Keeps a robot's wheel at the right distance from its bearing, and turns with the shaft.

- Shaft: 7.97 mm round; its square, 6.3 mm across flats, begins 2 mm outside the bearing.
- Bearing: inner ring 12.5 mm outside, with a fixed shield around it. Its face stands 10.1 mm out from the frame tube.
- Wheel: flat hub face 13 mm across. The wheel's rollers reach 11.6 mm past this face toward the tube and must clear it by at least 1 mm. Every further millimetre lengthens the shaft's overhang.
- A sideways knock can press 130 N through it.
- Dusty floors, indoors.
- 4,000 a year.

The rollers settle the length. With the hub against the bearing they would run 1.5 mm into the tube; 3 mm of spacer leaves 10.1 + 3 − 11.6 = 1.5 mm of air. A longer one would only add bending to the shaft.

The outside is 12 mm, under the bearing's inner ring, so that the spacer pushes on the ring and not on the fixed shield. The bore is 8.2 mm, an easy slide over the round part of the shaft. But that play lets the spacer sit (8.2 − 7.97) / 2 = 0.115 mm off centre. An outside of 12.4 mm would have only (12.5 − 12.4) / 2 = 0.05 mm to spare: it could overhang the ring by 0.065 mm and rub on the shield. At 12 mm there is (12.5 − 12) / 2 = 0.25 mm to spare, and the spacer stays at least 0.13 mm inside the ring's edge.

The 130 N knock spreads over about 60 mm², or 2.2 MPa, which a plastic carries easily. I mould it in acetal, which doesn't rust and hardly swells with damp. It is a plain ring, the same either way round, so it can't be fitted wrongly.

The model, in CadQuery:

```python
"""Wheel spacer."""

import cadquery as cq

WHEEL_SPACER, WHEEL_SPACER_BORE, WHEEL_SPACER_LENGTH = 12, 8.2, 3  # keeps the roller tips 1.5 off the rail, and clears the bearing's shield even when off centre

result = (
    cq.Workplane("XY")
    .circle(WHEEL_SPACER / 2)
    .circle(WHEEL_SPACER_BORE / 2)
    .extrude(WHEEL_SPACER_LENGTH)
)
```
